- Catches spills and condensate round a heated block and leads them into a hose, so that none reaches the electrics below.
- Datum: x and y from the block's centre, z 0 on the deck.
- Deck: opening 138 x 106, widened to 191 between y -51 and -15 for the ears of a circuit board; M3 threads at x ±58, y ±62; a 12 mm hole at x 86, y 46 for the hose, which has 6 mm bore and 9 mm outside.
- Block: foot 118 x 88 mm, corners R4, z 0 to 2.5, body 108 x 72 mm above it, at 4 to 99 °C, with a 2 mm O-ring stretched round it.
- A flat gasket, 136 x 104, presses up from below at z 0.
- Housing above: a lip, 136 x 110 outside, hangs down to z 5. Round it a 3 mm sponge covers 204 x 124, its lower face at z 6.
- Wiped with 70% ethanol.
- 1,500 a year.

It touches a seal on a 99 °C block and gets wiped with ethanol. PPS with 40% glass stands both, and moulding forms tray, groove and drain in one piece.

The tray is 138 x 112 inside, so the housing's lip hangs into it with 1 mm to spare all round. Its rim stands at z 7, 2 mm higher than the lip's edge, and presses the sponge from 3 to 2 mm.

Round the block a groove leaves 1.6 mm for the 2 mm O-ring, a 20% squeeze. A kerb over the groove stands 1.3 mm above the tray floor and keeps shallow water in the tray off that seal. It also stands 0.6 mm above the block's foot, so water that runs off the block itself stays there against the seal: (119 x 89 - 108 x 72) x 0.6 mm, about 1.7 mL, before any spills over into the tray. That much never reaches the hose; the O-ring and the gasket under it must hold it back until it dries or is wiped up. So the part as drawn misses the need to lead all water into the hose. The kerb must get a notch 10 mm wide in the middle of each side, down to z 2.3: that is 0.2 mm below the top of the block's foot and still 0.5 mm above the tray floor. Deeper water in the tray will reach the O-ring there, but runs back as the tray drains. Water poured over the block of a first sample must show that the notches are wide enough for it to leave.

An 8 mm gutter carries the water out past the deck's opening to the hose hole at x 86. The spigot there is 12 mm long and tapers from 6.7 to 6.5 mm, so it stretches the 6 mm hose. The four screw pads lie outside the tray wall, so no screw hole pierces the wet floor.

The model, in build123d:

```python
"""Bezel. A tray round the block; spills and condensate leave it by a gutter and a spigot."""

from math import radians, tan
from build123d import *

DRAFT = 1
BLOCK_Y = 135
PITCH = 9
FLANGE = (118, 88, 2.5)
BLOCK_R = 4
SINK_SCREWS, BEZEL_SCREWS = ([(u, v) for u in (-x, x) for v in (-y, y)] for x, y in ((4 * PITCH, 69), (58, 62)))
TRAY, TRAY_WALL, TRAY_FLOOR, TRAY_H, BEZEL_T = (138, 112), 2.2, 1.8, 7, 2.5  # the bezel is a drip tray
CORD_GAP = 1.6
GROOVE_H = 2.3
KERB_H = 3.1
DRAIN_AT = (86, BLOCK_Y + 46)
GUTTER = 8
SPIGOT_L = 12
HOSE = (6, 9)
CUT = Mode.SUBTRACT
UP = (Align.CENTER, Align.CENTER, Align.MIN)


def slope(angle):
    return tan(radians(angle))


def span(size, middle=0):
    return middle - size / 2, middle + size / 2


def drafted(sketch, plane, high, angle):
    """A sketch drawn up from its plane; it narrows by the draft angle."""
    with BuildPart() as prism:
        extrude(sketch, high)
        if angle:
            draft(prism.faces().filter_by(Axis.Z, reverse=True), Plane.XY, angle)
    return plane * prism.part


def box(x, y, z, r=0, draft=0, mode=Mode.ADD):
    """A block over the spans x and y, from z[0] to z[1]; it narrows that way by its draft."""
    with BuildSketch() as plan:
        size = abs(x[1] - x[0]), abs(y[1] - y[0])
        RectangleRounded(*size, r) if r else Rectangle(*size)
    add(drafted(plan.sketch, Plane((sum(x) / 2, sum(y) / 2, z[0]), (1, 0, 0), (0, 0, z[1] - z[0])), abs(z[1] - z[0]), draft), mode=mode)


def pins(places, z, d, draft=0, mode=Mode.ADD):
    """Round bosses or holes from z[0] to z[1]; they narrow that way by their draft."""
    h = abs(z[1] - z[0])
    with Locations([Location((*at, z[0]), (180 * (z[1] < z[0]), 0, 0)) for at in places]):
        Cone(d / 2, d / 2 - h * slope(draft), h, align=UP, mode=mode) if draft else Cylinder(d / 2, h, align=UP, mode=mode)


def bezel_groove():
    with BuildPart() as groove:
        box(span(FLANGE[0] + 2 * CORD_GAP), span(FLANGE[1] + 2 * CORD_GAP), (0, GROOVE_H), BLOCK_R + CORD_GAP, DRAFT / 2)
    return groove.part


x, y = DRAIN_AT[0], DRAIN_AT[1] - BLOCK_Y
with BuildPart() as bezel:
    pins(BEZEL_SCREWS, (0, BEZEL_T), 10, 2)
    for wall, z, mode in ((TRAY_WALL, (0, TRAY_H), Mode.ADD), (0, (TRAY_H, TRAY_FLOOR), CUT)):
        box(span(TRAY[0] + 2 * wall), span(TRAY[1] + 2 * wall), z, 4 + wall, DRAFT, mode)
        box((FLANGE[0] / 2, x + GUTTER / 2 + wall), span(GUTTER + 2 * wall, y), z, 3 + wall, DRAFT, mode)
    box(span(FLANGE[0] + 8), span(FLANGE[1] + 8), (0, KERB_H), BLOCK_R + 4, 3)  # a kerb keeps the tray's water off the O-ring
    add(bezel_groove(), mode=CUT)
    box(span(FLANGE[0] + 1), span(FLANGE[1] + 1), (KERB_H, GROOVE_H), BLOCK_R + 0.5, DRAFT, CUT)
    pins([(x, y)], (0, -SPIGOT_L), HOSE[0] + 0.7, DRAFT / 2)
    pins([(x, y)], (TRAY_FLOOR, -SPIGOT_L), 4.2, DRAFT / 2, CUT)
    pins(BEZEL_SCREWS, (BEZEL_T, 0), 3.6, 0, CUT)

result = bezel.part
```
